- Inner half of a row of four free rollers. Two such rows, back to back, make an omni wheel.
- Datum: plane of the roller pins, on the wheel's axle. The other row's identical half meets this one at 5.75 mm, turned 45 degrees.
- Pins: four, 2 x 24 mm, tangent at 17.5 mm radius and 90 degrees apart. Half of each lies on this part's side of the datum plane.
- Rollers: barrels 13 mm across, 19.3 mm long overall; their outline is the 24 mm wheel radius.
- The other row's rollers come within 5 mm of the datum plane.
- An outer half closes on the datum plane. Its 2.2 mm screw holes lie at 18.1 mm radius, midway between rollers.
- Hub: an 8.9 mm square, corners cut to 11.85 mm diameter, passes through both rows.
- Loads: 1.3 N m, perhaps on one row alone; 41 N on a roller.
- 6,000 a year, for dry indoor use.

At 6,000 a year a mould pays, and PA6 is tough enough for the spokes. Parting on the pin plane leaves the pin seats as open half-rounds, so no side cores are needed.

The hub's square drives this half directly. If one row takes the full 1.3 N m, each flat carries 1,300 / (4 x 2.6) = 125 N, peaking near 13 MPa. The square stands 22.5 degrees from the spokes. Turning the second piece over then staggers the rollers by 45 degrees and still lines up the squares.

Four 1.8 mm pegs and four 2.05 mm sockets at 8 mm radius locate the two rows, and fit in any of four positions.

The centre is the full 5.75 mm thick, but the spokes are scooped to 3.65 mm, which leaves 1.35 mm to the other row's rollers. Hexagon pockets, 4.1 mm across flats, keep M2 nuts from turning. Coring 2.4 mm deep thins the heavy roots.

The part in build123d (millimetres):

```python
"""Wheel base. Inner half of a row; it lies turned over under the cover, and is driven by the hub's square."""

import math
from build123d import *

WHEEL_R = 24
ROW_PITCH = 11.5  # leaves 0.6 between the two rows' rollers
SPOKES = 4
STAGGER = 180 / SPOKES
BASE_H = ROW_PITCH / 2
BODY_R = 23
TIP_R = 5.5
BOSS_R = 9.2
SPOKE_BACK, SCOOP_R = 3.65, 15  # the spokes are scooped for the other row's rollers
BORE_D = 12
SQUARE = 9  # DIN 79 drive square through both bases, with the round bore at its corners
SQUARE_TURN = STAGGER / 2  # the second row is turned over about this line
POCKET_AT, POCKET_R, POCKET_W, POCKET_CORNER_R = 10, 25, 19.6, 2.5
DRAFT = 1
SCREW_AT = 18.1
SCREW_HOLE = 2.2
NUT_POCKET_AF, NUT_SEAT = 4.1, 1.6  # keeps an ISO 4032 M2 nut from turning
PEG_AT, PEG_D, PEG_H, SOCKET_D, SOCKET_H = 8, 1.8, 1.2, 2.05, 1.5
CORING_WALL = 2.1
CORING_R = 0.7
CORING_FLOOR_R = 0.55
BASE_CORING = 2.4
CORE_PIN_AT, CORE_PIN_TURN, CORE_PIN_D = 7.2, 35, 1.8  # coring behind the square's flats
ROLLER_D = 13
ROLLER_AT = WHEEL_R - ROLLER_D / 2
PIN_D = 2
PIN_L = 24
PIN_END_PLAY = 0.3
EDGE = 0.3
UP = (Align.CENTER, Align.CENTER, Align.MIN)
DOWN = (Align.CENTER, Align.CENTER, Align.MAX)


def spoke_outline():
    """A disc less the four roller pockets, whose floors follow the barrels."""
    with BuildSketch() as pocket:
        with Locations((POCKET_AT + POCKET_R, 0)):
            Circle(POCKET_R)
        with Locations((WHEEL_R / 2, 0)):
            Rectangle(WHEEL_R, POCKET_W, mode=Mode.INTERSECT)
        fillet(pocket.vertices().group_by(Axis.X)[0], POCKET_CORNER_R)
    with BuildSketch() as spokes:
        Circle(WHEEL_R)
        with PolarLocations(0, SPOKES, STAGGER):
            add(pocket.sketch, mode=Mode.SUBTRACT)
    return spokes.sketch


def split_face_hollows(coring_depth, screw_depth):
    """What opens onto the split face of a cover or base: coring of the spokes' roots, screw holes, and seats for the pins, which dowel the two together."""
    with BuildPart() as hollows:
        with BuildSketch() as coring:
            Circle(SCOOP_R)
            Circle(BORE_D / 2 + CORING_WALL, mode=Mode.SUBTRACT)
            with PolarLocations(POCKET_AT + POCKET_R, SPOKES, STAGGER):
                Circle(POCKET_R + CORING_WALL, mode=Mode.SUBTRACT)
            fillet(coring.vertices(), CORING_R)
        extrude(amount=coring_depth, taper=DRAFT)
        fillet(hollows.edges().filter_by_position(Axis.Z, coring_depth, coring_depth).filter_by(Plane.XY).filter_by(GeomType.CIRCLE), CORING_FLOOR_R)
        with PolarLocations(SCREW_AT, SPOKES):
            Cylinder(SCREW_HOLE / 2, screw_depth, align=UP)
        with PolarLocations(ROLLER_AT, SPOKES, STAGGER):
            Cylinder(PIN_D / 2, PIN_L + 2 * PIN_END_PLAY, rotation=(90, 0, 0))
    return hollows.part


def base_outside():
    heel = (BODY_R - TIP_R + math.sqrt(TIP_R**2 - SPOKE_BACK**2), SPOKE_BACK)
    with BuildPart() as base:
        with BuildSketch(Plane.XZ):
            with BuildLine():
                Polyline((BODY_R, 0), (0, 0), (0, BASE_H), (BOSS_R, BASE_H))
                TangentArc((SCOOP_R, SPOKE_BACK), (BOSS_R, BASE_H), tangent=(-1, 0))
                Line((SCOOP_R, SPOKE_BACK), heel)
                RadiusArc(heel, (BODY_R, 0), TIP_R)
            make_face()
        revolve(axis=Axis.Z)
        extrude(spoke_outline(), amount=BASE_H + 1, taper=DRAFT, mode=Mode.INTERSECT)
        with BuildSketch(Plane.XY.offset(NUT_SEAT)):
            with PolarLocations(SCREW_AT, SPOKES):
                RegularPolygon(NUT_POCKET_AF / 2, 6, major_radius=False)
        extrude(amount=BASE_H, mode=Mode.SUBTRACT)
        # Each row's four pegs enter the other's sockets, which staggers the rollers and lines up the squares.
        with Locations((0, 0, BASE_H)):
            with PolarLocations(PEG_AT, SPOKES):
                Cylinder(PEG_D / 2, PEG_H, align=UP)
            with PolarLocations(PEG_AT, SPOKES, STAGGER):
                Cylinder(SOCKET_D / 2, SOCKET_H, align=DOWN, mode=Mode.SUBTRACT)
        chamfer(base.edges().group_by(Axis.Z)[-1], EDGE)
    return base.part


with BuildPart() as base:
    add(base_outside())
    add(split_face_hollows(BASE_CORING, NUT_SEAT), mode=Mode.SUBTRACT)
    with BuildSketch():
        Rectangle(SQUARE, SQUARE, rotation=-SQUARE_TURN)
        Circle(BORE_D / 2, mode=Mode.INTERSECT)
    extrude(amount=BASE_H, mode=Mode.SUBTRACT)
    chamfer(base.edges().group_by(Axis.Z)[0].filter_by(lambda e: (e @ 0.5).length < BORE_D / 2 + EDGE), EDGE)
    with PolarLocations(CORE_PIN_AT, SPOKES, -CORE_PIN_TURN):
        Cylinder(CORE_PIN_D / 2, BASE_CORING, align=UP, mode=Mode.SUBTRACT)

result = base.part
```
